A cable carrier lies along the middle of a robot's floor track and needs a trough under it. Trays sit end to end. Datum: the tray's middle, on top of the cross members.

- Two cross members, each 100 mm wide, lie at −740 and +250 mm along the track. Each has M8 threads at ±60 and ±168 mm across.
- The outer threads hold the tray; the inner ones may take the carrier's end bracket through it.
- The carrier is up to 306 mm wide and 80 mm high, and must not wander off sideways.
- On the −X side the drive's rack reaches in to 175 mm from the middle, 100 mm up, and the robot's pinion guard passes over the carrier 86 mm up. On both sides rack seats reach in to 195 mm, from 64 mm up.
- The next tray starts 1,684 mm further on.
- Carrier and lines weigh up to 15 kg/m.
- Dusty indoor hall; 120 trays a year.

This is a long, lightly loaded channel, so I cut it from 3 mm S235 sheet by laser and bend it twice. At 1,680 mm it leaves 4 mm to the next tray.

It is 380 mm wide outside, which puts the holding screws at ±168 mm on the floor beside the carrier. One wall is 80 mm high, which passes 20 mm under the rack, the other 115 mm. Walls alone don't hold the carrier closely enough: they leave it 34 mm of play each side. After 8 mm it can climb the screws' 4.4 mm heads, with only 3 mm free under the pinion guard, and after 22 mm its loop meets the rack. So I lay a 30 × 30 mm polyethylene bar along the foot of each wall, chamfered 4 mm where it lies in the bend and broken for 40 mm at each holding screw; that leaves 4 mm each side. Ten 5 × 25 mm screws for plastics, with washers, hold the bars through each wall. They go in before the tray is fitted, as the rack seats cover them afterwards. Their slots, 10 × 5.5 mm, let the longest piece of bar, 950 mm, grow the 4 mm that 20 °C of warming brings. The taller wall also has 17 slots, 30 × 10 mm, at 100 mm pitch.

Beyond the second cross member 540 mm hangs free. At 147 N/m, and as much again for the tray with its bars, that bends it with 43 N m, about 3 MPa with the walls standing, so strength doesn't set the sheet. All eight floor holes are 9 mm, so any cross member can take the carrier's bracket.

CAD program (CadQuery, mm):

```python
"""Chain tray."""

import cadquery as cq

CLEAR = {3: 3.4, 4: 4.5, 5: 5.5, 6: 6.6, 8: 9, 10: 11, 12: 13.5, 16: 17.5, 20: 22}

TRAY_HOLE_YS = (-740, 250)
TRAY_L = 1680
TRAY_W = 380
TRAY_H = 115
TRAY_T = 3
TRAY_SCREW_X, CHAIN_SCREW_X = 168, 60
TRAY_SLOT, TRAY_SLOT_PITCH, TRAY_SLOT_Z = (30, 10), 100, 73
TRAY_HOLES, TRAY_CHAIN_HOLES = ([(side * x, y) for side in (-1, 1) for y in TRAY_HOLE_YS] for x in (TRAY_SCREW_X, CHAIN_SCREW_X))
CHAIN_H = 80
# Guide bars, 30 x 30, are screwed on along the foot of both walls; they are pieces of their own, broken at the holding screws
BAR_SLOT, BAR_SCREW_Z = (10, CLEAR[5]), TRAY_T + 15
BAR_SCREW_YS = (-820, -780, -690, -470, -245, -20, 200, 300, 555, 810)

BEND_R = 3  # inside of the bends
BEND_OUTER_R = BEND_R + TRAY_T

# sheet bent square, drawn out along the tray
tray = (
    cq.Workplane("XZ", origin=(0, TRAY_L / 2, 0))
    .moveTo(-TRAY_W / 2, CHAIN_H)
    .lineTo(-TRAY_W / 2, BEND_OUTER_R)
    .tangentArcPoint((BEND_OUTER_R, -BEND_OUTER_R))
    .lineTo(TRAY_W / 2 - BEND_OUTER_R, 0)
    .tangentArcPoint((BEND_OUTER_R, BEND_OUTER_R))
    .lineTo(TRAY_W / 2, TRAY_H)
    .lineTo(TRAY_W / 2 - TRAY_T, TRAY_H)
    .lineTo(TRAY_W / 2 - TRAY_T, BEND_OUTER_R)
    .tangentArcPoint((-BEND_R, -BEND_R))
    .lineTo(-TRAY_W / 2 + BEND_OUTER_R, TRAY_T)
    .tangentArcPoint((-BEND_R, BEND_R))
    .lineTo(-TRAY_W / 2 + TRAY_T, CHAIN_H)
    .close()
    .extrude(TRAY_L)
)

holes = (
    cq.Workplane("XY")
    .pushPoints(TRAY_HOLES + TRAY_CHAIN_HOLES)
    .circle(CLEAR[8] / 2)
    .extrude(TRAY_T)
)

# a row of slots along the tall wall
wall_slots = (
    cq.Workplane("YZ", origin=(TRAY_W / 2, 0, TRAY_SLOT_Z))
    .rarray(TRAY_SLOT_PITCH, 1, TRAY_L // TRAY_SLOT_PITCH + 1, 1)
    .slot2D(*TRAY_SLOT)
    .extrude(-TRAY_T)
)

# slots for the guide bars' screws, through both walls
bar_slots = (
    cq.Workplane("YZ", origin=(TRAY_W / 2, 0, BAR_SCREW_Z))
    .pushPoints([(y, 0) for y in BAR_SCREW_YS])
    .slot2D(*BAR_SLOT)
    .extrude(-TRAY_W)
)

result = tray.cut(holes).cut(wall_slots).cut(bar_slots)
```
